The head of a truck's steering handle splits down its middle; this is the far half of its housing. Sizes are ahead (toward the operator) and up from the centre of the handle tube's top. The tube is 45 deep and 60 wide, with M4 threads 18 and 60 down in its back, 16 off the middle.

Inside sits a switch unit 69 wide over both halves. Its 12 mm shaft comes out 31 ahead and 103 up, an M4 screw holds it 63 ahead and 155 up, and its 50 × 29 plunger head stands out of the front, its face centred 94 ahead and 141 up. That head carries a cap over the housing's tip, and slides 4 mm in, back and down at 45°. A hand grip takes four M6 screws: 42/27, 18/39, 15/14 and 9/72. Its thin lead enters at 35/4. A 12 mm horn button sits in the split at the back, 131 up. Hands pull with 300 N; 200 a year.

Hands pull on this shell through the grip's screws, so it needs a stiff, tough plastic: PA6 with 30% glass. Moulding gives the hollow shape, the tube's seat and the openings in one piece. The split plane is the parting plane, and the sides carry 1° of draft from it.

Walls are an even 3.5 mm, so they cool together. The half is 38 deep, which leaves 34.5 inside for its share of the switch unit. The tube is held at two heights, in the bottom wall and in a thin rib near its top, so a pull on the grip becomes a couple and not a load on the two M4 screws alone. The shaft's hole is 12.6, to let it turn freely. The plunger's window and the horn's seat are open at the split, so they need no slides; the two M4 holes in the back lie across the draw and are drilled afterwards. Outer edges are chamfered 2.5 for the hand.

The model, in CadQuery:

```python
"""Far head. The centre of the handle tube's top is at (-713, 0, 1190); ahead is -x, up is +z, and the split is at y = 0. The arm is the handle tube."""

import math
import cadquery as cq


def rect(u0, u1, v0, v1):
    return [(u0, v0), (u1, v0), (u1, v1), (u0, v1)]


TILT_X = -713
ARM_D = 45
ARM_W = 60
ARM_TOP = 1190
HEAD_HALF, HEAD_SCREWS, THROTTLE_AT, THROTTLE_SCREW = 38, [(16, 1130), (16, 1172)], (-744, 1293), (-776, 1345)
HEAD_WALL = 3.5
HEAD_DRAFT = 1
HEAD_BACK_X = TILT_X + ARM_D / 2 + HEAD_WALL + 0.6
HEAD_SIDE = [(-743, 1112, 5), (-800, 1268, 12), (-790, 1284, 6), (-809, 1351, 11), (-754, 1380, 42), (-729, 1357, 18), (-700, 1285, 40), (HEAD_BACK_X, 1205, 60), (HEAD_BACK_X, 1112, 5)]
BELLY_SIDE = [(-796, 1280), (-817, 1357, 14), (-756, 1388, 45), (-722, 1358)]  # the cap over the head's tip, seen from the side
BELLY_SCREW_Z = 1323
BUTTON_D = 12
WING_LEAD = (-748, 1194)
HORN_AT, HORN_TILT = (-714.5, 1321), 22  # on the head's back
STAY_AT = (-722, 1262)
LOOP_SCREWS = [(-755, 1217), (-731, 1229), (-728, 1204), STAY_AT]
CLEAR = {3: 3.4, 4: 4.5, 5: 5.5, 6: 6.6, 8: 9, 10: 11, 12: 13.5, 16: 17.5}  # ISO 273 clearance holes


def outline(points, grow=0.0, plane="XZ"):
    """A wire from corners (u, v) or (u, v, radius); grow offsets it outward."""
    corners = [cq.Vector(p[0], p[1]) for p in points]
    around = list(zip(corners[-1:] + corners[:-1], corners, corners[1:] + corners[:1]))
    hand = math.copysign(1, sum(a.x * b.y - b.x * a.y for a, b, _ in around))
    bends = []
    for (a, b, c), p in zip(around, points):
        into, away = (b - a).normalized(), (c - b).normalized()
        turn = math.atan2(into.cross(away).z, into.dot(away))
        b = b + cq.Vector(into.y + away.y, -into.x - away.x) * (hand * grow / (1 + into.dot(away)))
        radius = max(p[2] + grow * hand * math.copysign(1, turn), 0) if len(p) > 2 else 0
        reach = radius * math.tan(abs(turn) / 2)
        crown = b + (away - into).normalized() * (radius * (1 / math.cos(turn / 2) - 1)) if radius else None
        bends.append((b - into * reach, crown, b + away * reach))
    last = bends[-1][2]
    path = cq.Workplane(plane).moveTo(last.x, last.y)
    for start, crown, end in bends:
        path = path.lineTo(start.x, start.y)
        if crown is not None:
            path = path.threePointArc((crown.x, crown.y), (end.x, end.y))
    return path.close().val()


def holes(points, d):
    """Round holes through the side of the head."""
    return cq.Workplane("XZ").pushPoints(points).circle(d / 2).extrude(-50)


NEAR = (0, -1, 0)
BELLY_FOOT, BELLY_TIP = (cq.Vector(p[0], 0, p[1]) for p in BELLY_SIDE[:2])
BELLY_RUN = BELLY_TIP - BELLY_FOOT
BELLY_FACE = cq.Plane(BELLY_FOOT + BELLY_RUN * ((BELLY_SCREW_Z - BELLY_FOOT.z) / BELLY_RUN.z), BELLY_RUN, NEAR)  # along the cap's front, between its screws
HORN_PLANE = cq.Plane((HORN_AT[0], 0, HORN_AT[1]), (math.cos(math.radians(HORN_TILT)), 0, math.sin(math.radians(HORN_TILT))), NEAR)


def drafted(points, depth, grow=0.0, plane="XZ"):
    """Raises an outline on the parting plane toward the far side, with the mould's draft."""
    foot = outline(points, grow, plane)
    top = outline(points, grow - depth * math.tan(math.radians(HEAD_DRAFT)), plane).translate(cq.Vector(0, depth, 0))
    return cq.Workplane(obj=cq.Solid.makeLoft([foot, top], True))


def head_body():
    return drafted(HEAD_SIDE, HEAD_HALF).faces(">Y").edges().chamfer(2.5)


def head_shell():
    """Half of the tiller head as it leaves the mould. The arm sits in its bottom wall and in a rib."""
    rib = (
        cq.Workplane("YZ", origin=(-800, 0, 0))
        .polyline([(0, ARM_TOP - 5), (HEAD_HALF, ARM_TOP - 4.6), (HEAD_HALF, ARM_TOP - 7.4), (0, ARM_TOP - 7)])
        .close()
        .extrude(120)
    )
    hollow = (
        drafted(HEAD_SIDE, HEAD_HALF - HEAD_WALL, -HEAD_WALL)
        .faces(">Y").edges().fillet(0.8)
        .cut(rib)
    )
    return (
        head_body()
        .cut(hollow)
        .cut(drafted(rect(TILT_X - ARM_D / 2 - 0.7, TILT_X + ARM_D / 2 + 0.55, 1100, ARM_TOP + 2), ARM_W / 2 + 0.2))
        .cut(drafted(rect(-12.5, 23.5, -15, 0), 25.5, plane=BELLY_FACE))  # window for the plunger's head
        .cut(holes([THROTTLE_AT], 12.6))
        .cut(holes([THROTTLE_SCREW], CLEAR[4]))
        .cut(holes([WING_LEAD], 6))
        .cut(drafted(rect(-10, 10, -BUTTON_D / 2 - 0.4, BUTTON_D / 2 + 0.4), BUTTON_D / 2 + 0.3, plane=HORN_PLANE))
        .cut(holes(LOOP_SCREWS, CLEAR[6]))
    )


screws = (
    cq.Workplane("YZ", origin=(TILT_X, 0, 0))
    .pushPoints(HEAD_SCREWS)
    .circle(CLEAR[4] / 2)
    .extrude(-670 - TILT_X)
)

result = head_shell().cut(screws)
```
